- Crank at the knee of a mine truck's pantograph. A rod pulls on it to swing the upper frame as the lower arm rises.
- Datum: the knee's axis, with the pantograph folded.
- Knee: a bronze bush, 44 mm outside and 59.6 mm long, sits in the crank and turns on a pin between two cheeks 60 mm apart.
- Rod: 15 mm thick, on a shoulder screw with an M12 thread 18 mm long, 250 mm behind and 60 mm below the datum. It lies against the crank's side.
- Upper frame: a 50 mm square cross tube with a 3 mm wall, its rear face 175 mm ahead of the datum, its centre 110 mm up.
- Folded, the frame's weight turns on the knee with 860 N m, so the rod pulls with 12 kN. At the cross tube the moment is 740 N m.
- 100 a year.

The crank joins three points in one plane, so it is a flat plate, laser cut from 25 mm S355 and welded to the cross tube. The thickness takes the M12 screw's full 18 mm of thread, and leaves room between the cheeks.

Around the 44 mm bush the plate has a radius of 42 mm; there 860 N m gives about 34 MPa. The end at the screw has a radius of 26 mm.

At the cross tube the crank forks into two tails, which lie along the tube's top and bottom walls. A foot butted on the tube's rear face would overload the 3 mm wall, even with a full-penetration weld. The 740 N m would pull on the tube's top or bottom wall and push on the other with 16 kN each; over the plate's 25 mm that is 210 MPa, and 420 MPa on a rough road, where S355 yields at 355 MPa.

Each tail is welded along both its sides, over the 38 mm of flat wall between the tube's rounded corners. It passes 15 kN into the wall as shear: 65 MPa, and 130 MPa on a rough road, where S355 yields in shear at 205 MPa. Fillet welds with a 3 mm throat carry the same stress. The slot opens forward, so the crank slides onto the tube from behind.

The tails are the crank's weakest section. They are 20 mm high, and the 15 kN acts on their inner edges, so it bends them too: about 120 MPa at the slot's corners, and 240 MPa on a rough road. These corners are rounded to 4 mm, which still clears the tube's own rounding. The lower tail clears the folded lower arm by about 10 mm.

The bore for the bush is finished after welding, because the heat would pull it out of line with the frame.

CAD program (OpenSCAD, mm):

```openscad
// Knee lever. The origin is the lower arm's pivot, 1600 mm ahead of the knee; x runs rearward and y up, with the pantograph folded.

$fn = 96;

KNEE = [1600, 0];
COUPLER_TOP = [1850, -60];
KNEE_BUSH_D = 44;
KNEE_T = 25;
BRIDGE_S = 1400;
UPPER_H = 110;
UPPER_SQ = 50;
TAIL_H = 20;
SLOT_R = 4;
SLOT_PLAY = 0.3;  // on each side, as stock tube may be 0.5 mm over size
eps = 0.01;

front = BRIDGE_S - UPPER_SQ / 2;
face = BRIDGE_S + UPPER_SQ / 2;
slot = UPPER_SQ / 2 + SLOT_PLAY;

module web() {
    hull() {
        translate(KNEE) circle(42);
        translate(COUPLER_TOP) circle(26);
        polygon([
            [KNEE[0] + 20, 75],
            [face, UPPER_H + slot + TAIL_H],
            [face, UPPER_H - slot - TAIL_H]
        ]);
    }
}

module tube_slot() {
    // the rounded corners at the open end lie ahead of the tails
    offset(r = SLOT_R) offset(delta = -SLOT_R)
        translate([front - 2 * SLOT_R, UPPER_H - slot])
            square([face - front + 2 * SLOT_R, 2 * slot]);
}

// Its two tails straddle the cross tube, to be welded along the tube's top and bottom walls.
module knee_lever() {
    difference() {
        linear_extrude(KNEE_T)
            difference() {
                union() {
                    web();
                    translate([front, UPPER_H - slot - TAIL_H])
                        square([face - front, 2 * (slot + TAIL_H)]);
                }
                tube_slot();
            }
        translate([KNEE[0], KNEE[1], -eps])
            cylinder(d = KNEE_BUSH_D, h = KNEE_T + 2 * eps);
        translate([COUPLER_TOP[0], COUPLER_TOP[1], -eps])
            cylinder(d = 12, h = KNEE_T + 2 * eps);
    }
}

knee_lever();
```
